Upper outer frame for one gable of a swinging roof shell. Points are (inward, up) from the shell's pivot, in mm; seen from inside the shell, inward is to the right.
- Gable line: (733, 400), (733, 1070), (585, 1078), (−210, 804), (−210, 420).
- Lower edge, from the last point to the first: butts on another 3 mm frame, which leads to the pivot.
- Behind it: a 1 mm skin and a 2 mm inner frame, which also run behind the lower frame.
- Roof sheet: meets the gable from inside, its outer face 3.3 mm within the gable line. This joint must shed rain.
- Vertical edge at 733: squeezes a 20 mm wide foam tape on the opposite shell.
- Load: up to 800 N m about the pivot, in the gable's plane.
- Outdoors; 10 a year.

Rain decides the edges. Four of them are folded inward by 28 mm, so the flange laps over the roof sheet with 0.3 mm to spare. On the vertical edge the same flange gives the foam tape a flat face. The lower edge stays flat and is cut back 0.3 mm to butt on its neighbour.

The folds alone don't keep rain out: the flanges leave open slots about 7, 3.5 and 6 mm wide at the three upper corners, and the 0.3 mm gap over the roof sheet draws water in. So once the roof sheet is riveted in, I caulk the three slots and the flanges' edges along the sheet with polyurethane sealant. The bead runs on over the butt joint at (−210, 420), where the flange stops 1 mm short of the lower edge. At the vertical edge it is wiped flush, to leave the foam tape its flat face.

I laser cut it from 3 mm 5052, which folds at a 4 mm radius, and powder coat it. The skin closes the gable, so this piece can be open: a 42 mm border and two crossing 30 mm ribs, with 10 mm corner radii in the windows. The ribs are diagonals that stop the gable from racking.

Seventeen 4.9 mm rivet holes run 22 mm inside the edge. Along the lower edge, 800 N m over about 0.9 m is a couple of 890 N. On the border's net 111 mm² that is 8 MPa.

CAD program (build123d, mm):

```python
"""Far rear end truss."""

import math
from collections import namedtuple
from functools import cache
from build123d import *

RIVET_HOLE = 4.9
PIVOT_Y = 735
TRUSS_T = 3
TRUSS_R, TRUSS_FLANGE = 4, 28
MEET = PIVOT_Y - 2
APEX, KNEE = (MEET, 400), (-210, 420)
Roof = namedtuple("Roof", "ridge crown eave rivets")
FAR = Roof((MEET, 1070), (585, 1078), (-210, 804), (3, 1, 3, 2, 3))
TRUSS_RIB = 30
BORDER = 42
RIVET_INSET = 22
Bend = namedtuple("Bend", "start end angle radius")
Blank = namedtuple("Blank", "sketch thickness bends base")
COARSE = {3: 0.5, 4: 0.7, 5: 0.8, 6: 1, 8: 1.25, 10: 1.5, 12: 1.75, 16: 2}
Z = Vector(0, 0, 1)
CUT = Mode.SUBTRACT


def circles(points, d):
    with Locations(*points):
        Circle(d / 2, mode=CUT)


def pitch_of(hole):
    return hole.pitch or COARSE[hole.d]


def drill(holes):
    """Drilled, tapped and countersunk holes. A blind thread is drilled three pitches deeper, to a point."""
    tools = []
    for hole in holes:
        plane = Plane(origin=hole.at, z_dir=hole.along)
        tools.append(Solid.make_cylinder(hole.d / 2, hole.depth, plane))
        if hole.blind:
            core, deep = (hole.d - pitch_of(hole)) / 2, hole.depth + 3 * pitch_of(hole)
            tools += [Solid.make_cylinder(core, deep, plane), Solid.make_cone(core, 0, 0.6 * core, plane.offset(deep))]
        if hole.sink:
            tools.append(Solid.make_cone(hole.sink / 2, 0, hole.sink / 2, plane))
    if tools:
        add(tools, mode=CUT)


def inset(corners, by):
    """A counter-clockwise outline with each edge moved inward, all alike or each by its own distance."""
    by = by if isinstance(by, (list, tuple)) else [by] * len(corners)
    edges = []
    for a, b, distance in zip(corners, corners[1:] + corners[:1], by):
        way = (Vector(b) - Vector(a)).normalized()
        edges.append((Vector(a) + Z.cross(way) * distance, way))
    met = [p + u * ((q - p).cross(v).Z / u.cross(v).Z) for (p, u), (q, v) in zip(edges[-1:] + edges[:-1], edges)]
    return [(p.X, p.Y) for p in met]


def between(a, b, count):
    return [(a[0] + (b[0] - a[0]) * k / (count + 1), a[1] + (b[1] - a[1]) * k / (count + 1)) for k in range(1, count + 1)]


def strip(a, b, left, right):
    """Counter-clockwise corners of a band along a line, from `right` to `left` of it."""
    side = Z.cross((Vector(b) - Vector(a)).normalized())
    return [(p.X, p.Y) for p in (Vector(a) - side * right, Vector(b) - side * right, Vector(b) + side * left, Vector(a) + side * left)]


def windows(opening, ribs, width, radius, disc=0, heart=None):
    """What a truss leaves open between its border and its ribs, with round corners."""
    with BuildSketch() as cut:
        Polygon(*opening, align=None)
        for a, b in ribs:
            Polygon(*strip(a, b, width / 2, width / 2), align=None, mode=CUT)
        if disc:
            Circle(disc / 2, mode=CUT)
        if heart:
            Polygon(*heart, align=None, mode=CUT)
    return Sketch([face.fillet_2d(radius, face.vertices()) for face in cut.faces() if face.area > 12 * radius**2])


def k_factor(radius, t):
    return 0.38 if radius <= t else 0.43 if radius <= 3 * t else 0.5


def allowance(angle, radius, t):
    return math.radians(abs(angle)) * (radius + k_factor(radius, t) * t)


def fold(blank):
    """Sheet metal: folds a flat blank along its bend lines, outward from the face that stays flat."""
    t, flat, strips = blank.thickness, blank.sketch.face(), []
    zones = []
    for bend in blank.bends:
        width, way = allowance(bend.angle, bend.radius, t), (Vector(bend.end) - Vector(bend.start)).normalized()
        zones.append(Face(Wire.make_polygon(strip(Vector(bend.start) - way * 0.2, Vector(bend.end) + way * 0.2, width / 2, width / 2))))
        strips += [(bend, way, width, face) for face in (flat & zones[-1]).faces()]
    panels = Sketch([flat]).cut(*zones).faces()
    todo, solids = [(next(p for p in panels if p.is_inside(blank.base)), Location())], []
    while todo:
        panel, place = todo.pop()
        solids.append(Solid.extrude(panel, Z * t).moved(place))
        for zone in list(strips):
            bend, way, width, face = zone
            for out in (Z.cross(way), way.cross(Z)):
                root = face.center() - out * (width / 2)
                if panel.is_inside(root - out * 0.1):
                    half = way * (face.area / width / 2)
                    hinge = Axis(root + Z * (t + bend.radius if bend.angle > 0 else -bend.radius), out.cross(Z) * math.copysign(1, bend.angle))
                    edge = Face(Wire.make_polygon([root - half, root + half, root + half + Z * t, root - half + Z * t]))
                    solids.append(Solid.revolve(edge, abs(bend.angle), hinge).moved(place))
                    turn = Pos(hinge.position) * Location(Vector(), hinge.direction, abs(bend.angle)) * Pos(-hinge.position - out * width)
                    todo.append((next(p for p in panels if p.is_inside(root + out * (width + 0.1))), place * turn))
                    strips.remove(zone)
    return solids[0].fuse(*solids[1:], tol=1e-4).clean()


def pan(outline, depths, t, radius, way, relief=1):
    """The blank and bends of an outline with square flanges: one outside depth an edge, 0 for none."""
    floor, width, bends = inset(outline, [radius + t if d else 0 for d in depths]), allowance(90, radius, t), []
    with BuildSketch() as blank:
        Polygon(*floor, align=None)
        for a, b, depth in zip(floor, floor[1:] + floor[:1], depths):
            if depth:
                gap = (Vector(b) - Vector(a)).normalized() * relief
                a, b = Vector(a) + gap, Vector(b) - gap
                Polygon(*strip(a, b, 0, width + depth - radius - t), align=None)
                bends.append(Bend(*strip(a, b, 0, width / 2)[:2], 90 * way, radius))
    return blank.sketch, bends


def truss_outline(roof):
    return [APEX, roof.ridge, roof.crown, roof.eave, KNEE]


def ring_of_rivets(outline, counts):
    """The rivets at an outline's corners, and a list for each edge of those between."""
    corners = inset(outline, RIVET_INSET)
    return corners, [between(a, b, count) for a, b, count in zip(corners, corners[1:] + corners[:1], counts)]


def truss_rivets(roof):
    corners, edges = ring_of_rivets(truss_outline(roof), roof.rivets)
    return corners + sum(edges, [])


@cache
def truss_windows(roof):
    opening = inset(truss_outline(roof), BORDER)
    return windows(opening, [(APEX, roof.eave), (roof.ridge, KNEE)], TRUSS_RIB, 10)


def end_truss_blank(roof, hand):
    sketch, bends = pan(inset(truss_outline(roof), [0, 0, 0, 0, 0.3]), [TRUSS_FLANGE] * 4 + [0], TRUSS_T, TRUSS_R, -hand)
    with BuildSketch() as blank:
        add(sketch)
        add(truss_windows(roof), mode=CUT)
        circles(truss_rivets(roof), RIVET_HOLE)
    return Blank(blank.sketch, TRUSS_T, bends, inset(truss_outline(roof), 32)[1])


blank = end_truss_blank(FAR, -1)  # its corner slots and the flanges' edges are caulked once the roof sheet is riveted in
holes = ()

with BuildPart() as sheet:
    add(fold(blank))
    drill(holes)

result = sheet.part
```
